- Lines the hole where a valve stem leaves the water space, and forms the stop and sealing face that a nut on the stem meets at full lift.
- Datum: that sealing face, on the stem axis, z up.
- Bonnet, in iron: a 33 mm recess with its floor at z = 2, then a blind 24 mm bore to z = 6.5; above it a 19.5 mm stem hole.
- Stem: 18 mm, slides 102 mm and doesn't turn.
- Nut on the stem: 28 mm neck with an O-ring 17 × 2.5 mm in a 24.5 mm recess, standing 0.5 mm proud.
- Up to 14 kN upward if the wheel is forced open; nothing pulls the bush down except its own weight and stem friction.
- Always in water, to 70 °C.
- 4,000 a year.

This face has to stay smooth under water for years, so it is brass rather than coated iron. The bush is turned from CW617N bar, with shank and bore cut in one chucking to keep them true to each other.

A 32 mm flange, 2 mm thick, gives the O-ring a flat face and carries the stop load into the iron. The nut's rim meets it between 24.5 and 28 mm diameter, 144 mm², so 14 kN makes 97 MPa there. On the iron it bears between 24 and 32 mm, 352 mm², at 40 MPa.

The shank is 24.07 mm in a 24 mm bore, a light press fit with a 0.5 mm lead-in bevel. It needs no more, because the load at full lift pushes the bush home. The length is 6 mm, which stops 0.5 mm short of the blind end and makes sure that the flange seats first. The 18.4 mm bore leaves the stem 0.2 mm a side.

CAD program (FreeCAD, mm):

```python
"""Neck bush."""

import FreeCAD as App
import Part
from FreeCAD import Vector

JOINT = 119
STROKE = 102
BLOCK_Z = 61
BLOCK_H = 22
BOX_FLOOR = 75
FLOOR_T = 2.5
BACK_SEAT = BLOCK_Z + BLOCK_H + STROKE - JOINT
BUSH_BORE = 18.4
BUSH_D = 24.07
BUSH_FLANGE_D = 32
BUSH_FLANGE_T = 2
BUSH_SEAT_TOP, BUSH_END_GAP = BOX_FLOOR - FLOOR_T, 0.5  # the bush seats on its flange, clear of the floor
BUSH_L, BUSH_BEVEL = BUSH_SEAT_TOP - BUSH_END_GAP - BACK_SEAT, 0.5

flange = Part.makeCylinder(BUSH_FLANGE_D / 2, BUSH_FLANGE_T)
body = Part.makeCylinder(
    BUSH_D / 2, BUSH_L - BUSH_FLANGE_T - BUSH_BEVEL, Vector(0, 0, BUSH_FLANGE_T)
)
bevel = Part.makeCone(
    BUSH_D / 2, BUSH_D / 2 - BUSH_BEVEL, BUSH_BEVEL, Vector(0, 0, BUSH_L - BUSH_BEVEL)
)
bore = Part.makeCylinder(BUSH_BORE / 2, BUSH_L + 2, Vector(0, 0, -1))

bush = flange.multiFuse([body, bevel]).cut(bore).removeSplitter()

result = bush
Part.show(result)
```
